- Keeps a welding torch electrically apart from the robot that holds it, and keeps it aligned.
- Datum: the roll axis; robot side at z = 0.
- Robot side: a metal ring with a 40 mm recess, 4 mm deep; four M6 screws on 63, tightened to 5 N·m; a 6 mm dowel on the same circle, midway between two of the screws, standing out 7 mm.
- Torch side: a metal flange 94 mm across; four M5 screws on 84, one of them in line with the dowel; a 4 mm pin on that circle, 22.5° anticlockwise from that screw as seen from the torch, standing out 5 mm.
- No metal of one side may touch the other. The arc runs at 39 V.
- A cable passes through a 30 mm hole.
- Moment from the torch: about 15 N·m.
- Heat and spatter near the arc. 60 a year.

The material must insulate, stay stiff when warm and carry clamped screws without creeping away. Phenolic laminate does that, and it turns cleanly from rod.

The body is 100 mm across and 18 mm thick. A 3 mm spigot enters the robot's recess, and a 2 mm rim surrounds the torch's flange, so both sides are centred.

The two sets of screws are kept apart. The M6 heads sit on washers in counterbores 10.5 mm deep, so their tops stay 2.9 mm below the torch's flange. At 5 N·m each washer presses with about 50 MPa. The torch's M5 screws would strip threads in laminate, so four M8 threads take steel inserts, 12 mm long and flush with the face under the torch's flange. In threads that run right through, an insert that turns with its M5 screw could wind down the 6 mm below it and touch the robot's ring. So the threads end 12 mm down, where the insert jams, and their holes are blind: at the drill's point 1.5 mm of laminate is left over the ring.

Reamed holes for dowel and pin are blind, so the metal of one side can't reach the other.

The part in CadQuery (millimetres):

```python
"""Insulator."""

import math
import cadquery as cq

POINT = 0.3
PLAY = 0.04
TOOL_PCD = 63
TOOL_RECESS = (40, 6)
TOOL_BORE = 30
INDEX_PIN = (4, 10)
INSERT_L = 12
INSULATOR_D = 100
INSULATOR_T = 18
MOUNT_D = 94
MOUNT_PCD = 84


def polar(radius, angle):
    return radius * math.cos(math.radians(angle)), radius * math.sin(math.radians(angle))


def piloted(diameter, depth, pilot, pilot_depth):
    """The cutter of a blind hole with a deeper, pointed pilot hole; it goes down from the origin."""
    return (
        cq.Workplane("XZ")
        .polyline([
            (0, 0),
            (diameter / 2, 0),
            (diameter / 2, -depth),
            (pilot / 2, -depth),
            (pilot / 2, -pilot_depth),
            (0, -pilot_depth - POINT * pilot),
        ])
        .close()
        .revolve(360, (0, 0), (0, 1))
        .val()
    )


TOOL_PILOT = TOOL_RECESS[0] / 2
MOUNT_PIN = polar(MOUNT_PCD / 2, 22.5)
INSULATOR_SINK = 10.5  # the tool screws take 5 N m, which is 50 MPa under their washers

TOP = cq.Workplane("XY", origin=(0, 0, INSULATOR_T))
UNDERSIDE = cq.Workplane(cq.Plane(origin=(0, 0, 0), xDir=(1, 0, 0), normal=(0, 0, -1)))

MOUNT_THREAD = piloted(8, INSERT_L, 6.8, INSERT_L + 2 * 1.25)
MOUNT_PIN_HOLE = piloted(INDEX_PIN[0], 6, 3.9, 8)
TOOL_PIN_HOLE = piloted(6, 8, 5.9, 10)


def outside_corner(edge):
    """True for all round edges but the two in the inside corners, at the pilot and at the rim."""
    inside = TOOL_PILOT - 1 < edge.radius() < MOUNT_D / 2 + 1
    return not (inside and -1 < edge.Center().z < INSULATOR_T + 1)


# the disc, with its pilot below and its rim above
insulator = (
    cq.Workplane("XZ")
    .polyline([
        (TOOL_BORE / 2, -3),
        (TOOL_PILOT - PLAY / 2, -3),
        (TOOL_PILOT - PLAY / 2, 0),
        (INSULATOR_D / 2, 0),
        (INSULATOR_D / 2, INSULATOR_T + 2),
        (MOUNT_D / 2, INSULATOR_T + 2),
        (MOUNT_D / 2, INSULATOR_T),
        (TOOL_BORE / 2, INSULATOR_T),
    ])
    .close()
    .revolve(360, (0, 0), (0, 1))
    .edges("%CIRCLE")
    .filter(outside_corner)
    .chamfer(0.5)
)

# tool screws
insulator = (
    insulator.copyWorkplane(TOP)
    .polarArray(TOOL_PCD / 2, 45, 360, 4)
    .cboreHole(6.6, 13, INSULATOR_SINK)
)

# mount screws: blind, so that no insert winds down to the ring
insulator = (
    insulator.copyWorkplane(TOP)
    .polarArray(MOUNT_PCD / 2, 0, 360, 4)
    .cutEach(lambda loc: MOUNT_THREAD.moved(loc), True)
)

# index pins
insulator = (
    insulator.copyWorkplane(TOP)
    .pushPoints([MOUNT_PIN])
    .cutEach(lambda loc: MOUNT_PIN_HOLE.moved(loc), True)
)
insulator = (
    insulator.copyWorkplane(UNDERSIDE)
    .pushPoints([(TOOL_PCD / 2, 0)])
    .cutEach(lambda loc: TOOL_PIN_HOLE.moved(loc), True)
)

result = insulator
```
